The barrel of a decorative door hinge is open at both ends, where its pin goes in. Each end needs a closure that finishes the column neatly and comes off when the door is taken down.

- Barrel: 12 mm across, with a flat end face (the datum).
- Socket: M7 x 0.75, tapped 9 mm deep, with a 7.5 mm countersink at its mouth.
- The pin's end lies 8.0 mm below the face and must not be touched.
- It carries no load. It is put on and taken off by hand, and must sit tight against the face.
- It is touched and seen daily, beside brushed yellow-gold handles. Scratches must not show another colour.
- Two per hinge: 60,000 a year.

A small round part with a thread, wanted by the ten thousand, is bar work: turned, threaded and parted from free-cutting brass C360, then faced on its head, brushed and lacquered.

The head is 12 mm across to carry on the line of the barrel, and 4.5 mm high, which gives fingers something to turn. Its top edge has a 0.5 mm radius for the hand. A 0.2 mm break under the head makes the joint a neat line.

The stem is 7.5 mm long and stops 0.5 mm short of the pin, so the head seats first. A thread can't be cut right up to a shoulder, so the first 1.5 mm is relieved to 5.9 mm, just under the thread's root. A 0.5 mm chamfer starts the thread by hand.

The head is smooth, without a slot. It looks clean, but it can only be done up finger tight.

CAD program (FreeCAD, mm):

```python
"""Tip. The head stands on z = 0 and the stem points down."""

import math

import FreeCAD as App
import Part
from FreeCAD import Vector

BARREL_D = 12
TIP_H = 4.5
TIP_R = 0.5
SEAM = 0.2              # edge break under the head
THREAD_D = 7
STEM_L = 7.5
RELIEF_D, RELIEF_L = 5.9, 1.5
STEM_CHAMFER = 0.5
R = BARREL_D / 2

# half section in the XZ plane, from the top of the axis round to its foot
top = Part.makeLine(Vector(0, 0, TIP_H), Vector(R - TIP_R, 0, TIP_H))
bend = TIP_R * math.sqrt(0.5)
rounding = Part.Arc(
    Vector(R - TIP_R, 0, TIP_H),
    Vector(R - TIP_R + bend, 0, TIP_H - TIP_R + bend),
    Vector(R, 0, TIP_H - TIP_R),
).toShape()
outline = Part.makePolygon([
    Vector(R, 0, TIP_H - TIP_R),
    Vector(R, 0, SEAM),
    Vector(R - SEAM, 0, 0),
    Vector(RELIEF_D / 2, 0, 0),
    Vector(RELIEF_D / 2, 0, -RELIEF_L),
    Vector(THREAD_D / 2, 0, -RELIEF_L),
    Vector(THREAD_D / 2, 0, -STEM_L + STEM_CHAMFER),
    Vector(THREAD_D / 2 - STEM_CHAMFER, 0, -STEM_L),
    Vector(0, 0, -STEM_L),
    Vector(0, 0, TIP_H),
])
profile = Part.Face(Part.Wire([top, rounding] + outline.Edges))

result = profile.revolve(Vector(0, 0, 0), Vector(0, 0, 1), 360)
Part.show(result)
```
